In a fall, a prosthetic leg's connector opens to spare the thigh implant; this is its lower half. Origin: centre of its underside; x forward, z up. Below, a plate is bolted on with M6 screws on a 36 mm square. The upper half rests at z = 8 between side walls 46 mm apart, and leaves a middle channel 21.2 mm wide and 21.5 mm high, but only 18.3 mm high behind x = -37. It first tips 4.5 degrees about a line at x = -12, while its two 6 mm hinge pins at x = -35.5, z = 10 sink 1.8 mm; each ends 5 mm from the middle. Then it swings open to 60 degrees and must stop. A catch slides along x at z = 10 in a bush of 16 x 15 mm, whose mouth is at x = 25.3. Behind it, springs 15.5 mm wide press with 740 N on a seat at x = -23, set by an M6 screw. A 3 mm pin at x = 8.4 limits the catch, which is pulled up with 1.2 kN. Outdoor use; 1,500 a year.

Fulcrum, hinge and catch bore must keep their distances, so all three are milled in one piece of aluminium 7075-T6: a plate 8 mm thick with a rib along its middle.

Behind x = -12 the plate falls away by 5 degrees, a little more than the 4.5 degrees of tipping. The edge between is rounded to 20 mm, so the upper half rolls on it and doesn't dig in.

The rib is 21 mm wide and 19.5 mm high, which leaves 2.5 mm beside the bush and 1.5 mm above it. Its bore narrows to 15.75 mm behind the bush and guides the springs. The M6 thread runs on out of the back, between the ends of the two hinge pins, so the spring can be set from outside.

At the rear, the rib ends in a knuckle with an upright slot, in which the pins sink. The slot's top is at z = 13.1, which leaves 0.1 mm over the pins at rest. If it were at z = 12.95, 0.05 mm lower than the top of the pins, they would hold the upper half's front 0.08 mm off the plate. The slot's lower end is at z = 5.15, 0.05 mm below the sunk pins. A tail on the knuckle meets the upper half at 60 degrees.

The part in OpenSCAD (millimetres):

```openscad
// Connector base. The head stands on the plate, from the fulcrum forward; the rib holds the catch and ends in the hinge's knuckle, whose tail stops the open head.

$fn = 96;
eps = 0.01;

RELEASE = 60;
PIN_GRIP = 0.02;  // a pressed pin's hole is reamed under size
PIN_EASE = 0.1;  // the second hole of a pinned pair is eased
FOUR_HOLE = 36;
CONNECTOR_W = 52;
CHEEK_T = 3;
// behind this rounded line the base falls away under the head, by so many degrees
FULCRUM_X = -12;
FULCRUM_R = 20;
RELIEF = 5;
HINGE_PIN = [[-35.5, 10], 6];  // place, diameter
HINGE_SLOT = 1.8;
BASE_X = [-27.5, 25.3];
BASE_T = 8;
BASE_PLAY = 0.1;
RIB_W = 21;
RIB_TOP = 19.5;
KNUCKLE_R = 6.4;
KNUCKLE_TAIL = 3.5;
CHANNEL_R = 5.2;
CATCH_X = 5;
CATCH_Z = 10;
CATCH_BUSH = [16, 15];  // diameter, length
CATCH_PIN = [8.4, 3];  // x, diameter
CATCH_SPRING_L = 28;  // fitted length
SPRING_SEAT_T = 2;
CATCH_ADJUSTER_D = 6;  // thread
ADJUSTER_ROOM = 1;  // half a turn sets the trip by 4 N m

// rotations that turn +z to the named direction
DOWN = [180, 0, 0];
FORWARD = [0, 90, 0];
NEAR = [90, 0, 0];

INSIDE_W = CONNECTOR_W - 2 * CHEEK_T;
LEDGE_Z = HINGE_PIN[0][1] + HINGE_SLOT + KNUCKLE_R + BASE_PLAY;
CATCH_SEAT = CATCH_X - CATCH_SPRING_L;
CATCH_FLOOR = CATCH_SEAT - SPRING_SEAT_T - ADJUSTER_ROOM;
CATCH_ROOM = CATCH_BUSH[0] - 0.25;

back = BASE_X[0];
front = BASE_X[1];
x = HINGE_PIN[0][0];
z = HINGE_PIN[0][1];
r = KNUCKLE_R;

function unit(v) = v / norm(v);

// The arc that rounds corner p, on the way from a to b.
function rounded(a, p, b, radius, steps = 12) =
    let (
        u = unit(a - p),
        v = unit(b - p),
        half = acos(u * v) / 2,
        middle = unit(u + v),
        centre = p + middle * radius / sin(half),
        heading = atan2(-middle[1], -middle[0]),
        swing = sign(cross(u, v)) * (90 - half)
    )
    [for (i = [0 : steps])
        let (angle = heading + swing * (1 - 2 * i / steps))
        centre + radius * [cos(angle), sin(angle)]];

// An upright slot between two centres, at heights low and high.
module slot(low, high, radius) {
    hull()
        for (height = [low, high])
            translate([x, height]) circle(radius);
}

// Extrudes an (x, z) profile to both sides of the middle plane.
module across(width) {
    rotate([90, 0, 0])
        linear_extrude(width, center = true)
            children();
}

// Holes that open toward out; sink is the diameter of a 90 degree countersink.
module drill(places, out, d, depth, sink = 0) {
    for (place = places)
        translate(place) rotate(out) {
            translate([0, 0, -depth])
                cylinder(h = depth + eps, d = d);
            if (sink > 0)
                translate([0, 0, -(sink - d) / 2])
                    cylinder(h = (sink - d) / 2 + eps, d1 = d, d2 = sink + 2 * eps);
        }
}

module rib_profile() {
    difference() {
        union() {
            polygon(concat(
                [
                    [x + r * cos(260), z - HINGE_SLOT + r * sin(260)],
                    [back, 0],
                    [front, 0],
                    [front, RIB_TOP],
                    [back, RIB_TOP]
                ],
                rounded([back, RIB_TOP], [back - 3.5, z + r], [x, z + r], CHANNEL_R),
                [[x, z + r]]
            ));
            slot(z - HINGE_SLOT, z, r);
            translate([x, z]) rotate(RELEASE)
                polygon([
                    [0, 0],
                    [r * cos(75), r * sin(75)],
                    [-KNUCKLE_TAIL, LEDGE_Z - z],
                    [r * cos(150), r * sin(150)]
                ]);
        }
        // clears the pins by PIN_EASE above at rest, and by half of it below when they have sunk
        slot(z - HINGE_SLOT, z + PIN_EASE / 2, (HINGE_PIN[1] + PIN_EASE) / 2);
    }
}

module plate_profile() {
    heel = [back, BASE_T - (FULCRUM_X - back) * tan(RELIEF)];
    polygon(concat(
        [[back, 0], [front, 0], [front, BASE_T]],
        rounded([front, BASE_T], [FULCRUM_X, BASE_T], heel, FULCRUM_R),
        [heel]
    ));
}

FOUR_HOLES = [for (i = [-1, 1], j = [-1, 1]) [i * FOUR_HOLE / 2, j * FOUR_HOLE / 2, 0]];

difference() {
    union() {
        across(RIB_W) rib_profile();
        across(INSIDE_W - 4 * BASE_PLAY) plate_profile();
    }
    drill(FOUR_HOLES, DOWN, 6, BASE_T + eps);
    drill([[front, 0, CATCH_Z]], FORWARD, CATCH_ROOM, front - CATCH_FLOOR);
    drill([[front, 0, CATCH_Z]], FORWARD, CATCH_BUSH[0], CATCH_BUSH[1], sink = CATCH_BUSH[0] + 0.6);
    drill([[CATCH_FLOOR, 0, CATCH_Z]], FORWARD, CATCH_ADJUSTER_D, 25);
    drill([[CATCH_PIN[0], -RIB_W / 2, CATCH_Z]], NEAR, CATCH_PIN[1] - PIN_GRIP, RIB_W + eps);
}
```
